A gantry beam consists of a square steel tube, 280 x 280 x 6 mm, and a smaller member along the lower part of its front. Design the smaller one. Positions count from the beam's middle.

- End plates close the beam at ±1,285 mm. The legs' centres are 2,307 mm apart.
- An 890 N push from front to back at mid-span should bend the pair less than 0.01 mm.
- It is also the cable duct. Cables up to 14 mm thick enter from below through leg openings, 124 x 70 mm, centred ±1,213 mm out on the member's axis.
- They leave upward at the fixed end of an energy chain, 120 mm wide, that runs off to the left. The chain lies on top and is anchored by two M5 screws at -207 mm, 60 mm apart.
- A lubricator's lines leave upward at 920 mm. Its plate needs four M5 on the front, at 805 and 1,035 mm, 90 mm apart in height.
- 30 a year.

The large tube alone has 79 million mm⁴ and would bend 0.014 mm. What helps most is steel set far in front of it. A 160 x 160 x 5 tube puts its axis 220 mm ahead, and the pair reaches about 188 million mm⁴. That gives 890 x 2307³ / (48 x 210,000 x 188 million) = 0.006 mm.

A closed tube is also a ready duct, and its flat top is wide enough for the 120 mm chain. S235 welds to the large tube. The piece is sawn to 2,570 mm and drilled.

All cable holes are 50 mm, so one grommet size fits:

- Two at each end underneath, at 1,180 and 1,245 mm, inside the leg openings. Two round holes leave a 15 mm bridge that one long slot would lose.
- Three on top, from -120 to 20 mm, next to the chain's anchor.
- One on top at 920 mm for the lubricator.

The M5 threads are cut straight into the 5 mm wall.

CAD program (FreeCAD, mm):

```python
"""Front tube. Also the cable duct between the legs and the cross chain."""

import FreeCAD as App
import Part
from FreeCAD import Vector

NY, PZ, NZ = Vector(0, -1, 0), Vector(0, 0, 1), Vector(0, 0, -1)
SIDES = (1, -1)  # right, left


def row(count, pitch, middle=0):
    return [middle + pitch * (k - (count - 1) / 2) for k in range(count)]


def grid(us, vs):
    return [(u, v) for u in us for v in vs]


BEAM_Z = 1150
BEAM_L, FRONT_TUBE, BEAM_R = 2570, 160, 20
LEG_DUCT_XS, CHAIN_DUCT_XS, DUCT_D = (1180, 1245), row(3, 70, -50), 50
MISTER_X = 920
MISTER_PLATE_Z = 1340
MISTER_PLATE_HOLES = grid(row(2, 230), (-155, -65))
CHAIN_SCREW = 48
Y_CHAIN_X, Y_CHAIN_WIDTH = -255, 120


def drill(spots, d, depth, way=PZ):
    """Holes into the face that looks along way."""
    return [Part.makeCylinder(d / 2, depth, Vector(*p), -way) for p in spots]


def oblong(w, h, r, length):
    box = Part.makeBox(length, w, h, Vector(-length / 2, -w / 2, -h / 2))
    return box.makeFillet(r, [e for e in box.Edges if abs(e.Length - length) < 1e-6])


def hollow_section(w, h, wall, length, r):
    """Cold-formed tube along x, centred on the origin."""
    return oblong(w, h, r, length).cut(oblong(w - 2 * wall, h - 2 * wall, r - wall, length))


def chain_holes():
    """Tapped holes for the fixed end bracket of the Y chain."""
    return drill([(Y_CHAIN_X + CHAIN_SCREW, y, FRONT_TUBE / 2) for y in row(2, Y_CHAIN_WIDTH / 2)], 5, 8)


tube = hollow_section(FRONT_TUBE, FRONT_TUBE, 5, BEAM_L, BEAM_R)
holes = drill([(side * x, 0, -FRONT_TUBE / 2) for side in SIDES for x in LEG_DUCT_XS], DUCT_D, 8, NZ)
holes += drill([(x, 0, FRONT_TUBE / 2) for x in CHAIN_DUCT_XS], DUCT_D, 8)
holes += drill([(MISTER_X, 0, FRONT_TUBE / 2)], DUCT_D, 8)
holes += drill([(MISTER_X + u, -FRONT_TUBE / 2, MISTER_PLATE_Z + v - BEAM_Z - FRONT_TUBE / 2) for u, v in MISTER_PLATE_HOLES], 5, 8, NY)
holes += chain_holes()

result = tube.cut(holes)
Part.show(result)
```
